This cover closes the upper right front of a bench-top blood analyser, above the mouth of a bay into which cassettes are slid; 300 are needed a year. With x from the cabinet's rear, y from its middle and z from the bench, it ends at x = 276, 4 mm in front of a rear cover 340 mm to the side and 500 mm high, with a foam strip in the joint, and continues a front bowed to 2,000 mm radius with its apex at x = 380. It hangs on a steel face at x = 334, at y = 124 and 322 and z = 410 and 460, clears a tower wall that runs from y = 74 at x = 317 to y = 33 at x = 376, leaves cassettes free up to z = 370.5 between y = 168 and 272, and hides the top of a corner post that ends at y = 330 and z = 375, while staff wipe it with disinfectant.

The bowed front, the top and the fixing points come out of one tool, so I injection mould the hood in ABS with a 4 mm wall and paint it. The side wall is drafted by 1 degree toward the front, the direction of pull.

Four 10 mm bosses reach back from the front wall to x = 334. The bow makes them about 38 mm long near the tower and 16 mm at the corner. Each has a 5 mm hole, cored on to the front wall, whose first 8 mm take an M4 insert.

The lower edge rises by 1 degree toward the front. Over the bay, where only the front wall comes down, it lies at about z = 376.5, 6 mm above the cassettes. Toward the corner it dips to 368 and so overlaps the post by 7 mm at the rear and about 4 mm at the front. The inner end follows the tower's slanting wall with a 0.5 mm gap, which lets the two mouldings vary. A shallow groove runs along the front at z = 386, from y = 168 to 326.

The part in FreeCAD (millimetres):

```python
"""Right hood."""

import math
import FreeCAD as App
import Part
from FreeCAD import Vector

HALF_W = 340
HEIGHT = 500
SEAM = 276  # back edge of the fascia mouldings
WALL = 4  # of the fascia mouldings
DRAFT = math.tan(math.radians(1))
BOW_X, BOW_R = 380, 2000  # apex and radius of the bowed front
CORNER_R = 8
TOP_FALL = 0.03  # slope of the top strip and the tower's top
STEP_X, STEP_Z, HOOD_FALL = 312, 496, 0.2  # the hoods step down behind their sloping tops
HOOD_SKIRT, HOOD_LIP = 368, 375
HOOD_LINE = 386
GROOVE_END = 326
BAY_WALL = 168  # inner wall of each bay
TOWER_ROOT = 317
TOWER_FRONT = 478
TOWER_LEFT, TOWER_RIGHT = (-BAY_WALL, -145), (74, -38)  # y at the root and at the front
MOUNT_X = 334  # the hoods and the right sill are screwed to this plane
SCREW_Y = 322
HOOD_BOSSES = [(y, z) for y in (124, SCREW_Y) for z in (410, 460)]
X, Y, Z = Vector(1, 0, 0), Vector(0, 1, 0), Vector(0, 0, 1)
ALONG = {"x": X, "y": Y, "z": Z}


def across(axis, at, u, v):
    """A point on the plane across an axis. Its coordinates are (y, z), (x, z) or (x, y)."""
    return {"x": Vector(at, u, v), "y": Vector(u, at, v), "z": Vector(u, v, at)}[axis]


def outline(axis, at, points):
    """A closed face through points (u, v); a third number rounds that corner."""
    corners = [across(axis, at, *p[:2]) for p in points]
    edges, ends = [], []
    for n, corner in enumerate(corners):
        if len(points[n]) < 3:
            ends.append((corner, corner))
            continue
        radius = points[n][2]
        back = (corners[n - 1] - corner).normalize()
        ahead = (corners[(n + 1) % len(corners)] - corner).normalize()
        half = back.getAngle(ahead) / 2
        run = radius / math.tan(half)
        middle = corner + (back + ahead).normalize() * (radius / math.sin(half) - radius)
        start, end = corner + back * run, corner + ahead * run
        edges.append(Part.Arc(start, middle, end).toShape())
        ends.append((start, end))
    for n in range(len(ends)):
        edges.append(Part.LineSegment(ends[n - 1][1], ends[n][0]).toShape())
    return Part.Face(Part.Wire(Part.sortEdges(edges)[0]))


def prism(axis, start, end, points):
    return outline(axis, start, points).extrude(ALONG[axis] * (end - start))


def bow(y, inset=0):
    return BOW_X - BOW_R + math.sqrt((BOW_R - inset) ** 2 - y * y)


def top_z(x):
    return HEIGHT - TOP_FALL * (x - SEAM)


def fascia(z, height, inner, inset=0, back=SEAM):
    """The fascia from y = inner out to its rounded corner."""
    edge = HALF_W - inset
    corner, nose = edge - DRAFT * (bow(edge, inset) - SEAM), inner + DRAFT * (bow(inner, inset) - SEAM)
    sides = Part.makePolygon([
        Vector(bow(nose, inset), nose, z),
        Vector(back, inner - DRAFT * (SEAM - back), z),
        Vector(back, edge + DRAFT * (SEAM - back), z),
        Vector(bow(corner, inset), corner, z),
    ])
    front = Part.Arc(*[Vector(bow(y, inset), y, z) for y in (corner, (corner + nose) / 2, nose)])
    body = Part.Face(Part.Wire(sides.Edges + [front.toShape()])).extrude(Z * height)
    middle = Vector(bow(corner, inset), corner, z + height / 2)
    upright = [e for e in body.Edges if e.CenterOfMass.distanceToPoint(middle) < 0.01]
    return body.makeFillet(max(CORNER_R - inset / 2, 2), upright)


def tower_y(edge, x, inset=0):
    slope = (edge[1] - edge[0]) / (TOWER_FRONT - TOWER_ROOT)
    return edge[0] + slope * (x - TOWER_ROOT) + inset * math.copysign(math.hypot(1, slope), slope)


def tower_plan(front, inset=0, back=SEAM):
    left, right = tower_y(TOWER_LEFT, TOWER_ROOT, inset), tower_y(TOWER_RIGHT, TOWER_ROOT, inset)
    flare = DRAFT * (TOWER_ROOT - back)
    return [(back, left - flare), (TOWER_ROOT, left), (front, tower_y(TOWER_LEFT, front, inset)),
            (front, tower_y(TOWER_RIGHT, front, inset)), (TOWER_ROOT, right), (back, right + flare)]


def tower_blend(start, end, radius):
    """The cove in which a sloping top meets the tower's wall, from (x, z) to (x, z)."""
    x, z = start
    y = tower_y(TOWER_RIGHT, x)
    run = Vector(end[0] - x, tower_y(TOWER_RIGHT, end[0]) - y, end[1] - z)
    section = [(-8, -2), (-8, radius - 0.1), (1.5, radius - 0.1), (1.5, -0.2, radius), (radius + 2, -0.2), (radius + 2, -2)]
    return outline("x", x, [(y + out, z + up, *rest) for out, up, *rest in section]).extrude(run)


def front_groove(z):
    centre = Vector(BOW_X - BOW_R, 0, 0)
    start, end = (math.degrees(math.asin(y / BOW_R)) for y in (BAY_WALL, GROOVE_END))
    section = outline("y", 0, [(BOW_X - 0.8, z - 0.6), (BOW_X + 0.8, z - 0.6), (BOW_X + 0.8, z + 0.6), (BOW_X - 0.8, z + 0.6)])
    return section.rotated(centre, Z, start).revolve(centre, Z, end - start)


def insert_bosses(body, centres, foot, inset):
    """Bosses for M4 inserts, from the plane foot to the front wall."""
    bosses, cores = [], []
    for y, z in centres:
        root = bow(y, inset)
        length = root - foot
        bosses.append(Part.makeCone(5, 5 + length * DRAFT * 0.6, length + 1.5, Vector(foot, y, z), X))
        cores.append(Part.makeCylinder(2.5, 8, Vector(foot, y, z), X))
        cores.append(Part.makeCone(2.5, 2.5 - length * DRAFT * 0.6, length - 8, Vector(foot + 8, y, z), X))
    body = body.multiFuse(bosses).removeSplitter()
    for core in cores:
        body = body.cut(core)
    return body


INNER_END = 20  # the hood runs on to here, and is trimmed to the tower


def hood_profile(inset=0):
    back, front = SEAM - 10, BOW_X + 10
    return [(back, 300), (back, top_z(back) - inset), (STEP_X - inset / 3, top_z(STEP_X) - inset), (STEP_X + 4 - inset / 3, STEP_Z - inset),
            (front, STEP_Z - inset - HOOD_FALL * (front - STEP_X - 4)), (front, 300)]


def hood_form():
    lower_edge = [(0, HOOD_LIP), (302, HOOD_LIP, 30), (319, HOOD_SKIRT, 14), (350, HOOD_SKIRT), (350, 520), (0, 520)]
    form = fascia(HOOD_SKIRT - 5, 150, INNER_END)
    form = form.common(prism("y", -350, 350, hood_profile())).removeSplitter()
    rim = []
    for e in form.Edges:
        middle = e.valueAt((e.FirstParameter + e.LastParameter) / 2)
        if middle.z > 475 and middle.x > SEAM + 1 and (middle.y > HALF_W - 6 or middle.x > bow(middle.y) - 1):
            rim.append(e)
    form = form.makeFillet(2, rim)
    cove = tower_blend(*[(x, STEP_Z - HOOD_FALL * (x - STEP_X - 4)) for x in (STEP_X, bow(INNER_END, 4))], 2)
    form = form.fuse(cove).removeSplitter()
    form = form.common(outline("x", SEAM - 1, lower_edge).extrude(Vector(120, 0, 120 * DRAFT)))
    return form.cut(front_groove(HOOD_LINE))


room = fascia(HOOD_SKIRT - 5, 150, 5, WALL, SEAM - 5)
room = room.common(prism("y", -350, 350, hood_profile(WALL)))

shell = hood_form().cut(room)
shell = shell.cut(prism("z", -10, HEIGHT + 10, tower_plan(TOWER_FRONT, -0.5, SEAM - 10)))
shell = insert_bosses(shell, HOOD_BOSSES, MOUNT_X, WALL)

result = shell.removeSplitter()
Part.show(result)
```
